Holds and shields a laser sensor at each corner of a transfer cart.

- Datum: heights from the floor, x outward from the cart's centre line.
- Stands on a steel girder's top at 410.3 mm, which runs from x = 1,046 to 1,097.
- The sensor hangs head down on a vertical axis at x = 1,108, its base at 500.2. Its body is 50 x 50 x 56 high, with 3 mm chamfers round its base; the 30 mm below that is its window and must stay free, save for the 90 degrees on the inboard side, where it is blind.
- Two M5 threads in its base lie 8 mm outboard of the axis and 14 mm to either side.
- A 12 mm plug leaves its inboard face 30 mm below the base and sticks out 10 mm; the cable goes on inboard.
- The deck's underside is at 537.
- It takes a 500 N knock, welding spatter and rain.
- 120 needed a year.

A roof with two unequal legs covers the sensor and holds it, and folds from one strip. I cut it from 4.76 mm S235, 60 mm wide, bend it twice at an inside radius of 4.76 mm, and weld its long leg to the girder.

The long leg reaches 94.7 mm from the roof's top to the girder. A 500 N knock at the top gives 47 N·m at its foot, or 209 MPa on 60 x 4.76² / 6. That is just inside the steel's 235; 4 mm sheet would see 296 and bend.

The outer lip is 58 mm high. It covers the body with 1 mm of gap and ends 3 mm above the window. Two 5.5 mm holes in the roof take the sensor's screws. A 20 mm hole in the long leg, level with the plug, has room for a grommet round the cable.

The part in build123d (millimetres):

```python
"""Sensor hood. Drawn upside down about the sensor's axis, +x outward. Its long leg stands on the girder; the short one leaves the window free."""

from build123d import *

T5 = 4.76
T13 = 12.7
TUBE = 50.8
CHANNEL = (127, TUBE, 9.525)
CLEAR = {3: 3.4, 4: 4.5, 5: 5.5, 6: 6.6, 8: 9, 10: 11, 12: 13.5, 16: 17.5}
DECK_Z = 550
UNDER_DECK = DECK_Z - T13
SKIRT_TOP = UNDER_DECK - CHANNEL[0]
SENSOR_X = 1108
SENSOR_W = 50
SENSOR_SCREWS, SENSOR_PLUG = [(8, -14), (8, 14)], (30, 10)  # the plug: below its base, and its length
HOOD_L, HOOD_TOP, HOOD_FOOT_X, HOOD_LIP, HOOD_HOLE = 60, 505, 1059, 58, 20  # its cable hole
X, Y, Z = Vector(1, 0, 0), Vector(0, 1, 0), Vector(0, 0, 1)
HUNG = (Align.CENTER, Align.CENTER, Align.MAX)


def facing(origin, z, x):
    return Location(Plane(origin, x_dir=x, z_dir=z))


def level(z):
    return Location((0, 0, z))


def holes(face, spots, d, depth):
    with Locations(face), Locations(*spots):
        Cylinder(d / 2, depth, align=HUNG, mode=Mode.SUBTRACT)


def flange(way, outside, width, height, t, r, centre=0):
    """A flange folded up from a sheet on z = 0; its outer face lies `outside` from the origin along `way`."""
    with BuildSketch(Plane(way.cross(Z) * centre, x_dir=way, z_dir=way.cross(Z))) as profile:
        with Locations((outside - r - t, r + t)):
            Circle(r + t)
            Circle(r, mode=Mode.SUBTRACT)
            Rectangle(r + t, r + t, align=(Align.MIN, Align.MAX), mode=Mode.INTERSECT)
        with Locations((outside, r + t)):
            Rectangle(t, height - r - t, align=(Align.MAX, Align.MIN))
    extrude(profile.sketch, amount=width / 2, both=True)


def span(x, y):
    """A rectangle between two pairs of coordinates."""
    with BuildSketch() as area:
        with Locations((sum(x) / 2, sum(y) / 2)):
            Rectangle(abs(x[1] - x[0]), abs(y[1] - y[0]))
    return area.sketch


inner, outer = SENSOR_X - HOOD_FOOT_X, SENSOR_W / 2 + 1 + T5
with BuildPart() as hood:
    extrude(span((2 * T5 - inner, outer - 2 * T5), (-HOOD_L / 2, HOOD_L / 2)), amount=T5)
    flange(X, outer, HOOD_L, HOOD_LIP, T5, T5)
    flange(-X, inner, HOOD_L, HOOD_TOP - SKIRT_TOP, T5, T5)
    holes(level(T5), SENSOR_SCREWS, CLEAR[5], T5)
    holes(facing((-inner, 0, T5 + SENSOR_PLUG[0]), -X, Y), [(0, 0)], HOOD_HOLE, T5)

result = hood.part
```
